Background: a tug's deck has a service opening at its rear end, and this part closes it.

Requirements, measured from the middle of the opening, x across and y ahead:
- The recess is 522 x 162 mm and 3 mm deep, and the lid must lie flush in it.
- It rests on a ledge of 8 mm steel plate that can be drilled and tapped. The clear opening inside the ledge is 490 x 130 mm.
- Nothing may stand more than 5 mm above the deck, since a cart passes close over it.
- Once released, it must lift out with the fingers.
- A lamp with a 12 mm body may be fitted later at x = -230, y = -50.
- Tools of up to 20 kg may be laid on it.
- Dry factory air; 100 a year.

The recess sets the thickness at 3 mm, so I check whether plain sheet will do. A 200 N load in the middle of the 130 mm span gives 6.5 N m. Spread over 130 mm of width that is 33 MPa, low for DC01, so the lid needs no ribs.

It is laser-cut to 520 x 160 mm, which leaves 1 mm all round, and painted. Ten M4 countersunk screws hold it to the ledge: four along each long edge, 72 mm from the middle, and one at each end. Their heads sink about 2.2 mm into the sheet and end flush with the deck.

A 44 x 18 mm slot near the rear edge takes two fingers. The 12 mm lamp hole is cut now, because drilling it later would break the paint; a plug can close it.

The model, in CadQuery:

```python
"""Rear hatch."""

import cadquery as cq

HATCH_T = 3
HATCH_W = 520
END_HATCH_L = 160
END_HATCH_HOLES = [(x, y) for x in (-230, -98, 98, 230) for y in (-72, 72)] + [(-252, 0), (252, 0)]
GRIP_SLOT, LAMP_AT = (0, -58), (-230, -50)
CLEAR = {3: 3.4, 4: 4.5, 5: 5.5, 6: 6.6, 8: 9, 10: 11, 12: 13, 16: 17.5}


def countersunk(wp, d):
    """For an ISO 10642 head."""
    return wp.cskHole(CLEAR[d], 2 * 1.12 * d, 90)


grip = (
    cq.Workplane("XY")
    .center(*GRIP_SLOT)
    .rect(44, 18)
    .extrude(HATCH_T)
    .edges("|Z")
    .fillet(2)
)

hatch = (
    cq.Workplane("XY")
    .box(HATCH_W, END_HATCH_L, HATCH_T, centered=(True, True, False))
    .edges("|Z")
    .fillet(2)
    .cut(grip)
    .faces(">Z")
    .workplane(origin=(0, 0, 0))
    .pushPoints([LAMP_AT])
    .hole(2 * 6)
)
hatch = countersunk(
    hatch.faces(">Z").workplane(origin=(0, 0, 0)).pushPoints(END_HATCH_HOLES), 4
)

result = hatch
```
